- Fixed axle of the idler wheel at the front of a rubber track. The wheel turns and the axle stands still.
- Datum: the middle of the wheel. The fork's cheeks have inner faces 64 mm to either side.
- Against each cheek lies a hardened spacer 14 mm long, then the inner ring of a tapered roller bearing, bore 25 mm and 15 mm wide.
- One M12 screw through each cheek has to clamp spacer and ring firmly. It reaches 15 mm past the cheek.
- Radial load: 17 kN at most, shared by the two bearings.
- The bearings run in grease behind seals, and must come off for service.
- Ten needed a year.

Each bearing passes on 8.5 kN, 21.5 mm from the cheek's face. That is 183 N m on a 25 mm journal with a 12 mm threaded hole in it, or about 126 MPa. C45 carries this without heat treatment.

Between the bearings the axle is 30 mm thick over 70 mm, which leaves a 2.5 mm shoulder for each inner ring. The journals are a close sliding fit. Because the axle doesn't turn, the rings need no press fit and come off by hand.

The axle is 127.4 mm long, so each end stays 0.3 mm inside its spacer. If it stood flush or proud, the screw would pull the cheek onto the axle and leave the ring loose. Both ends are tapped M12, 26 mm deep. It is turned from bar and zinc plated.

The part in CadQuery (millimetres):

```python
"""Idler axle."""

import cadquery as cq

M12 = 12
BEARING_BORE = 25
BEARING_W = 15
AXLE_D = 30
AXLE_TAP_L = 26
SPACER_W = 14
AXLE_SETBACK = 0.3
FORK_GAP = 128

span = FORK_GAP

end, shoulder, r = span / 2 - AXLE_SETBACK, span / 2 - SPACER_W - BEARING_W, (BEARING_BORE - 0.01) / 2
half = [(AXLE_D / 2, shoulder), (r, shoulder), (r, end - 1), (r - 1, end), (0, end)]
shaft = (
    cq.Workplane("XZ")
    .polyline(half + [(x, -z) for x, z in half[::-1]])
    .close()
    .revolve(360, (0, 0, 0), (0, 1, 0))
    .faces(">Z")
    .workplane()
    .hole(M12, AXLE_TAP_L)
    .faces("<Z")
    .workplane()
    .hole(M12, AXLE_TAP_L)
)

result = shaft
```
